This is the rotating top of a small outrunner motor. It joins the magnet ring to the shaft and carries the propeller. We build 12,000 motors a year.

Heights are from the motor's mounting face, on its axis. The steel magnet ring is bored 25.2 mm from 14.2 to its top at 16.8. Below 14.2 it holds 14 magnets, each 20 degrees wide, inner diameter 22.3 mm, with tops at 14.2; they need even spacing while their glue sets. The stator is 22 mm across up to 14, and its windings rise to 15.6 nearer the axis. The shaft's seat is 5.03 mm, above a shoulder at 16.4. The propeller's hub, 12.6 mm across, sits at 19.7.

It turns at 30,000 rpm and passes 0.2 N m at peak. The windings run hot and need air.

At 30,000 rpm it must be light and run true. I turn it from 7075-T6, cutting the rim and the shaft's bore in one chucking so that ring and shaft share an axis. The rim is 0.07 mm over the ring's bore and the shaft 0.03 mm over its own, both pressed. A 26.2 mm lip stops the bell on the ring's top.

The web's underside is at 16.4, on the shaft's shoulder and 0.8 mm above the windings. Fifteen windows let air through and leave spokes 0.8 mm wide. Peak torque puts about 1.6 N on each, roughly 10 MPa in bending.

The rim reaches down to 13.0 as 14 teeth between the magnets. Its notches are 20.4 degrees wide for magnets of 20, so the bell itself spaces them, and they stay 0.2 mm clear of the magnets' ends. The teeth pass the stator with 0.25 mm of gap.

The part in FreeCAD (millimetres):

```python
"""Bell."""

import math
import FreeCAD as App
import Part
from FreeCAD import Vector

LEAD_IN = 0.3
STATOR_D = 22
POLES = 14
NOTCH_ARC = 20.4
BELL_D = 28.5
RIM_Z = 14.2
RING_TOP = 16.8
PROP_SEAT = 19.7
COMB_Z, NOTCH_Z = RIM_Z - 1.2, RIM_Z + 0.2  # the bell's teeth reach down between the magnets; its notches stay clear of their ends
RIM_D, RIM_BORE, LIP_D, WEB_Z, SEAT_D = 25.2, 22.5, 26.2, 16.4, 12
WINDOWS, SPOKE_W, WINDOW_IN, WINDOW_OUT, LEDGE_OUT, LEDGE_Z, WINDOW_R = 15, 0.8, 6.7, 10.5, 12.1, 16.9, 0.8
STUD_D = 5
RIM_PRESS = 0.07

ORIGIN, X_AXIS, Z_AXIS = Vector(0, 0, 0), Vector(1, 0, 0), Vector(0, 0, 1)


def outline(points):
    """A flat shape from its corners (x, y) or (x, y, radius)."""
    corners = []  # the points where each corner starts and ends, with the middle of its arc between them
    for before, point, after in zip(points[-1:] + points[:-1], points, points[1:] + points[:1]):
        corner = Vector(point[0], point[1], 0)
        if len(point) == 3:
            radius = point[2]
            back = (Vector(before[0], before[1], 0) - corner).normalize()
            ahead = (Vector(after[0], after[1], 0) - corner).normalize()
            half = back.getAngle(ahead) / 2
            inward = (back + ahead).normalize()
            reach = radius / math.tan(half)
            corners.append([corner + back * reach, corner + inward * (radius / math.sin(half) - radius), corner + ahead * reach])
        else:
            corners.append([corner])
    edges = []
    for corner, following in zip(corners, corners[1:] + corners[:1]):
        if len(corner) == 3:
            edges.append(Part.Arc(*corner).toShape())
        edges.append(Part.LineSegment(corner[-1], following[0]).toShape())
    return Part.Face(Part.Wire(edges))


def turned(profile):
    """The half section (radius, z) of a round piece, ready to revolve."""
    return outline(profile).rotated(ORIGIN, X_AXIS, 90)


def ring(bore, d, z0, z1):
    return turned([(bore / 2, z0), (d / 2, z0), (d / 2, z1), (bore / 2, z1)])


def bell_window(reach, z):
    """One window between two spokes, about the +x axis, cut upwards from z."""
    half = math.pi / WINDOWS
    width = lambda x: x * math.tan(half) - SPOKE_W / 2 / math.cos(half)
    window = outline([(WINDOW_IN, -width(WINDOW_IN), WINDOW_R), (reach, -width(reach), WINDOW_R), (reach, width(reach), WINDOW_R), (WINDOW_IN, width(WINDOW_IN), WINDOW_R)])
    return window.translated(Vector(0, 0, z)).extrude(Vector(0, 0, 4))


def around(shape, count):
    """Copies of a shape, evenly spaced about the z axis."""
    return [shape.rotated(ORIGIN, Z_AXIS, k * 360 / count) for k in range(count)]


BELL_RIM = (RIM_D + RIM_PRESS) / 2
BELL_SECTION = [(STUD_D / 2, WEB_Z), (RIM_BORE / 2, WEB_Z), (RIM_BORE / 2, COMB_Z), (BELL_RIM - LEAD_IN, COMB_Z), (BELL_RIM, NOTCH_Z), (BELL_RIM, RING_TOP), (LIP_D / 2, RING_TOP),
                (LIP_D / 2, RING_TOP + 0.35), (10.4, 18.9, 10), (SEAT_D / 2 + 0.4, PROP_SEAT - 0.4), (SEAT_D / 2, PROP_SEAT), (STUD_D / 2, PROP_SEAT)]

bell = turned(BELL_SECTION).revolve(ORIGIN, Z_AXIS, 360)
notch = ring(STATOR_D, BELL_D, COMB_Z, NOTCH_Z).rotated(ORIGIN, Z_AXIS, -NOTCH_ARC / 2).revolve(ORIGIN, Z_AXIS, NOTCH_ARC)
bell = bell.cut(around(notch, POLES))
bell = bell.cut(around(bell_window(LEDGE_OUT, LEDGE_Z), WINDOWS))
bell = bell.cut(around(bell_window(WINDOW_OUT, WEB_Z), WINDOWS))

result = bell.removeSplitter()
Part.show(result)
```
